A sonar vehicle hangs from its ship by a steel link that turns on a pin. Design the bush between them. Two are needed, one pressed in from each side of the link.

Measured along the pin's axis from the link's middle:
- the link is 40 mm thick, with a plain 60 mm bore;
- two painted aluminium cheeks carry the pin, their inner faces 24.5 mm to each side;
- the pin is stainless steel, 49.95 mm in diameter.

The flooded vehicle pulls 44 kN square to the pin, or 110 kN in a jerk, shared by both bushes, and swings slowly through 12° each way. The link must not rub on the cheeks. The joint is soaked in sea water, then dries on deck, and nobody greases it.

With no grease and constant soaking, I choose phenolic laminate, which runs on water and doesn't corrode. It is turned from bar, with seat and bore in one chucking so that they run true.

Each bush reaches 19.5 mm into the link, so the pair leaves 1 mm between their ends and both flanges seat. The load is 44,000 / (2 × 19.5 × 50) = 23 MPa, and 56 in a jerk, which this material bears at a slow swing.

The outside is 60.08 mm, a light press in the bore. The inside is turned to 50.3 mm, 0.35 mm over the pin. The press closes it by about 0.08 mm, so some 0.27 mm of play remains, which gives the laminate room to swell when wet.

A flange 76 mm across and 4 mm thick keeps the link off the cheeks. Two flanges and the link take 48 of the 49 mm, so 1 mm of end play remains. The cheek also holds each flange captive if the press fit loosens.

CAD program (build123d, mm):

```python
"""Lifting bush."""

from functools import cache
from build123d import *

LIFT_PIN = 50
LINK_T = 40
LIFT_BUSH_D, LIFT_FLANGE = 60, (76, 4)
RUN, PRESS = 0.3, 0.08  # a bush's play on its pin, with room to swell, and its interference; its flange is captive behind the cheek


def facing(at, way, x_dir=None):
    return Location(Plane(origin=at, x_dir=x_dir, z_dir=way))


def cut_holes(bores):
    """Drills, taps and countersinks the piece that is being built."""
    tools = []
    for b in bores:
        r, mouth = b.d / 2, max(b.d, b.thread, b.sink) / 2
        wall = [(mouth, 0), (r, r - mouth)] if b.sink else [(mouth, -b.thread_depth), (r, -b.thread_depth)] if b.thread else []
        tools.append(facing(b.at, -b.along) * turned((0, 1), (mouth, 1), *wall, (r, (0 if b.flat else 0.6 * r) - b.depth), (0, -b.depth)))
    add(tools, mode=Mode.SUBTRACT)


@cache
def turned(*half_section):
    with BuildPart() as piece:
        with BuildSketch(Plane.XZ):
            Polygon(*half_section, align=None)
        revolve(axis=Axis.Z)
    return piece.part


def revolved(outside, inside=None):
    """A turned piece from its outside and its bore, each listed from the top end down."""
    return turned(*outside, *reversed(inside or [(0, outside[0][1]), (0, outside[-1][1])]))


def bush_profile(pin, outer, length, flange):
    """From the tip down to the flange, whose bearing face is z = 0."""
    r, bore, (rim, thick) = (outer + PRESS) / 2, (pin + RUN) / 2, flange
    return ([(r - 0.5, length), (r, length - 1.5), (r, 0), (rim / 2, 0), (rim / 2, -thick)], [(bore + 0.5, length), (bore, length - 0.5), (bore, 0.5 - thick), (bore + 0.5, -thick)])


LIFT_BUSH = bush_profile(LIFT_PIN, LIFT_BUSH_D, LINK_T / 2 - 0.5, LIFT_FLANGE)


def turned_piece(outside, inside=None, holes=()):
    with BuildPart() as piece:
        add(revolved(outside, inside))
        if holes:
            cut_holes(holes)
    return piece.part


result = turned_piece(*LIFT_BUSH)
```
